Please design the cap that traps air above a fuel pump's pulsation membrane. The membrane is 1.5 mm nitrile and lies on a flat housing face; clamped, it is 1.2 mm thick.

Take the cap's lower face and centre as datum. Below the membrane the housing has two rooms within a 35 mm radius, parted by a 3 mm wall along the 90° line with a 10 mm round boss at its centre. Apart from an ear at each outer screw, the housing's face ends at a radius of 39 mm. Threaded holes for No. 10-32 screws are at the centre and on an 87 mm circle at 18° and 198°, each with 9 mm of thread. The outer screws are 15.9 mm long and the centre one 22.2 mm, all on 1.2 mm lock washers.

Fuel pressure can reach 1.5 bar. The membrane must flex freely in normal running but be stopped before it overstretches. The joint must hold both air and petrol at up to 90 °C. Yearly need: 20,000.

At 1.5 bar the membrane lifts the cap with about 0.15 × π × 35² = 577 N, and only three screws hold it. The joint therefore needs its squeeze in a narrow line. Between the ears a groove 2.6 mm wide and 0.8 mm deep leaves a 2 mm bead next to the rooms, and the bead takes more of the clamping force.

The cap is die cast in aluminium A380 and its sealing face is milled. Two domed rooms match those in the housing. They are 10.5 mm deep, hold the air and stop the membrane if the pressure runs high. The roof over them is 2.5 mm.

Milling alone would leave the rooms' lower rims sharp. The membrane bends over them at every pulse and would be cut. These rims therefore have a 0.5 mm round all along, put on after milling; it leaves 1.5 mm of the bead's width flat, and 2 mm of the wall between the rooms.

The ears are 6 mm high and the centre is 13 mm. With washers and membrane that leaves 7.5 mm of the outer screws and 6.8 mm of the centre one in the housing. The screw holes are cored with 2° of draft from 5.3 mm, so they need no drilling.

CAD program (CadQuery, mm):

```python
"""Pulsator cap. Its two domes trap the air against which the membrane flexes; the centre screw holds its bead down between the ears."""

import cadquery as cq
from math import asin, cos, radians, sin, tan

DRAFT = 2
WALL = 2.5
SCREW_HOLE = 5.3
PULSE_R = 39.5
CAP_PCD = 87
CAP_ANGLE = 18
CAP_EAR_R = 7
CAP_EAR_H = 6
CAP_H = 13
PULSE_ROOM_R, CENTRE_BOSS_R, BEAD_W, GROOVE_W = 35, 5, 2, 2.6  # the cap seals on a narrow bead inside a groove
ROOM_EDGE = 0.5  # the radius of the rims over which the membrane flexes


def polar(radius, angle):
    return radius * cos(radians(angle)), radius * sin(radians(angle))


def pad(outline, height, edge, taper=DRAFT):
    """A drafted boss with a rounded top edge."""
    return outline.extrude(height, taper=taper).faces(">Z").edges().fillet(edge)


def pulsator_flange(radius, ear_r, flare=10, blend=3):
    """A disc with an ear at either end of the x axis; the ears widen inward and blend into the disc."""
    reach = CAP_PCD / 2
    s, c = sin(radians(flare)), cos(radians(flare))
    angle = asin((ear_r + blend + reach * s) / (radius + blend)) - radians(flare)
    # where the ear's round, the blend and the disc meet
    tx, ty = reach + ear_r * s, ear_r * c
    bx, by = (radius + blend) * cos(angle) - blend * s, (radius + blend) * sin(angle) - blend * c
    dx, dy = radius * cos(angle), radius * sin(angle)
    return (
        cq.Workplane("XY")
        .moveTo(tx, -ty)
        .threePointArc((reach + ear_r, 0), (tx, ty))
        .lineTo(bx, by)
        .tangentArcPoint((dx, dy), relative=False)
        .threePointArc((0, radius), (-dx, dy))
        .tangentArcPoint((-bx, by), relative=False)
        .lineTo(-tx, ty)
        .threePointArc((-reach - ear_r, 0), (-tx, -ty))
        .lineTo(-bx, -by)
        .tangentArcPoint((-dx, -dy), relative=False)
        .threePointArc((0, -radius), (dx, -dy))
        .tangentArcPoint((bx, -by), relative=False)
        .close()
    )


def pulsator_room():
    """One of the pulsator's two rooms."""
    sketch = (
        cq.Sketch()
        .circle(PULSE_ROOM_R)
        .push([(PULSE_ROOM_R - 1.5, 0)])
        .rect(2 * PULSE_ROOM_R, 2 * PULSE_ROOM_R + 10, mode="s")
        .reset()
        .circle(CENTRE_BOSS_R, mode="s")
        .reset()
        .vertices()
        .fillet(5)
        .reset()
    )
    return cq.Workplane("XY").placeSketch(sketch)


def pulsator_groove():
    """The groove around one room, from ear to ear."""
    inner = PULSE_ROOM_R + BEAD_W
    outer = inner + GROOVE_W
    start, middle, end = CAP_ANGLE + 12, CAP_ANGLE + 90, CAP_ANGLE + 168
    return (
        cq.Workplane("XY")
        .moveTo(*polar(inner, start))
        .threePointArc(polar(inner, middle), polar(inner, end))
        .tangentArcPoint(polar(outer, end), relative=False)
        .threePointArc(polar(outer, middle), polar(outer, start))
        .tangentArcPoint(polar(inner, start), relative=False)
        .close()
    )


def screw_hole(height):
    return cq.Solid.makeCone(SCREW_HOLE / 2, SCREW_HOLE / 2 + height * tan(radians(DRAFT)), height)


flange = pad(pulsator_flange(PULSE_R + 1.5, CAP_EAR_R), CAP_EAR_H, 1).rotate((0, 0, 0), (0, 0, 1), CAP_ANGLE)
dome = (
    cq.Workplane("XZ")
    .polyline([(0, 0), (38.5, 0), (37.5, CAP_H), (0, CAP_H)])
    .close()
    .revolve(360, (0, 0, 0), (0, 1, 0))
    .edges(">Z")
    .fillet(5)
)
# round the corner where the dome rises from the flange
cap = flange.union(dome).edges(cq.selectors.NearestToPointSelector((0, 0, CAP_EAR_H))).fillet(0.8)

room = pad(pulsator_room(), CAP_H - WALL, 3, taper=3)
groove = pad(pulsator_groove(), 0.8, 0.5, taper=10)
for angle in (0, 180):
    cap = cap.cut(room.rotate((0, 0, 0), (0, 0, 1), angle))
# round the rooms' lower rims, the only openings in the sealing face so far
rims = [edge for wire in cap.faces("<Z").val().innerWires() for edge in wire.Edges()]
cap = cap.newObject(rims).fillet(ROOM_EDGE)
for angle in (0, 180):
    cap = cap.cut(groove.rotate((0, 0, 0), (0, 0, 1), angle))

ear_hole = screw_hole(CAP_EAR_H)
ear_holes = (
    cq.Workplane("XY")
    .polarArray(CAP_PCD / 2, CAP_ANGLE, 360, 2)
    .eachpoint(lambda loc: ear_hole.moved(loc))
)
cap = cap.cut(ear_holes)
cap = cap.cut(cq.Workplane(obj=screw_hole(CAP_H)))  # the pulsator cap's third screw

result = cap
```
